A front panel has an opening 620 mm wide and 240 mm high, through which staff clean a conveyor; this part covers it and swings down to open. All places count from the opening's middle and the panel's outside face. Two 10 mm hinge pins turn on an axis 149 mm below and 8 mm in front. Their upright legs stand 222 mm to each side, reach up to 97 mm below the middle, and have their backs 3 mm in front of the panel. A knob with an M6 stud, 12 mm long, sits 47 mm above the middle. A switch's key plate, 36 × 76 mm, sits behind, 286 mm to the left and 73 mm up; its magnet holds with up to 500 N. The hatch is washed daily. Make 40 a year.

The hatch is a flat sheet of stainless 304, laser cut, with an angle welded across its back. A folded rim would stiffen it but collect water when the hatch hangs open.

A bare sheet is too limp for a guard. The magnet holds only the upper left corner: a pull of 100 N at the upper right corner loads the magnet with just 130 N, but twists a bare sheet open there by about 26 mm, and a hand gets in to the running conveyor. So a steel angle of 30 × 30 × 3 mm, 580 mm long and of the same stainless, lies across its back at the height of the middle, with its ridge away from the sheet and rounded by 2 mm. Both its edges are welded to the sheet along their whole length, and its ends are closed with 3 mm plates and welded too. This forms a closed tube, which makes the hatch about twelve times as stiff in twist, and its sloping sides shed water whether the hatch is shut or hangs open. The welds are laid in short runs on alternate sides and ground flush, and the sheet is then pressed flat.

Measured along the middle of its metal, the tube encloses 516 mm² within a wall 110 mm round, so its torsion constant is 4 × 516² × 3 / 110 = 29 000 mm⁴. With the sheet's own 280 × 3³ / 3 = 2520 mm⁴ that makes 31 500 mm⁴, and the same pull twists the hatch by 26 × 2520 / 31 500 = 2.1 mm. The flat sheet beside the angle bends as well. Taken as strips, 60 mm wide at the corner and 100 mm wide at the two pins, which bear about 140 and 170 N, it adds 2 + 3 + 4 = 9 mm. So the corner opens by about 11 mm. Behind a slot of up to 20 mm ISO 13857 asks for 120 mm to the danger, and the belt runs 350 mm behind the panel.

The angle reaches 23 mm into the opening. It stays 20 mm clear of the opening's sides and 12 mm below the key plate.

The pins leave 3 mm in front of the panel, so the sheet is 3 mm thick: it lies flat on the panel, and the pins' legs touch its face, where they are welded. They overlap it by 43 mm.

At 660 × 280 mm it laps the opening by 20 mm on every side. Its lower edge stays 9 mm above the hinge axis, 4 mm clear of the pin. The corners have a 12 mm radius, for hands and cloths.

The only hole is 6.6 mm, for the knob's stud, with a nut behind. The key plate is glued on, which saves holes that would need sealing.

The part in CadQuery (millimetres):

```python
"""Hatch."""

from math import radians, sin
import cadquery as cq

SKIN = 3
CABINET_W = 660
HATCH_H = 280
KNOB_Z = 47
HATCH_ANGLE_W, HATCH_ANGLE_L, HATCH_RIDGE_R = 30, 580, 2  # an angle, as thick as the sheet, stiffens the back against twist
CLEAR = {3: 3.4, 4: 4.5, 5: 5.5, 6: 6.6, 8: 9, 10: 11, 12: 13.5}


def prism(reach, length):
    """A three-sided bar along X, centred, hanging from the back of the sheet."""
    return (
        cq.Workplane("YZ")
        .workplane(offset=-length / 2)
        .polyline([(-reach, 0), (0, -reach), (reach, 0)])
        .close()
        .extrude(length)
    )


outside, inside = ((HATCH_ANGLE_W + s * SKIN) * sin(radians(45)) for s in (1, -1))  # from the ridge and from the root to the sheet

sheet = (
    cq.Workplane("XY")
    .rect(CABINET_W, HATCH_H)
    .extrude(SKIN)
    .edges("|Z")
    .fillet(12)
    .faces(">Z")
    .workplane(origin=(0, 0, SKIN))
    .pushPoints([(0, KNOB_Z)])
    .hole(CLEAR[6])
)

# The angle with its welds ground flush; its closed ends make it a sealed tube
angle = prism(outside, HATCH_ANGLE_L).edges("<Z").fillet(HATCH_RIDGE_R)
hollow = prism(inside, HATCH_ANGLE_L - 2 * SKIN)

result = sheet.union(angle).cut(hollow)
```
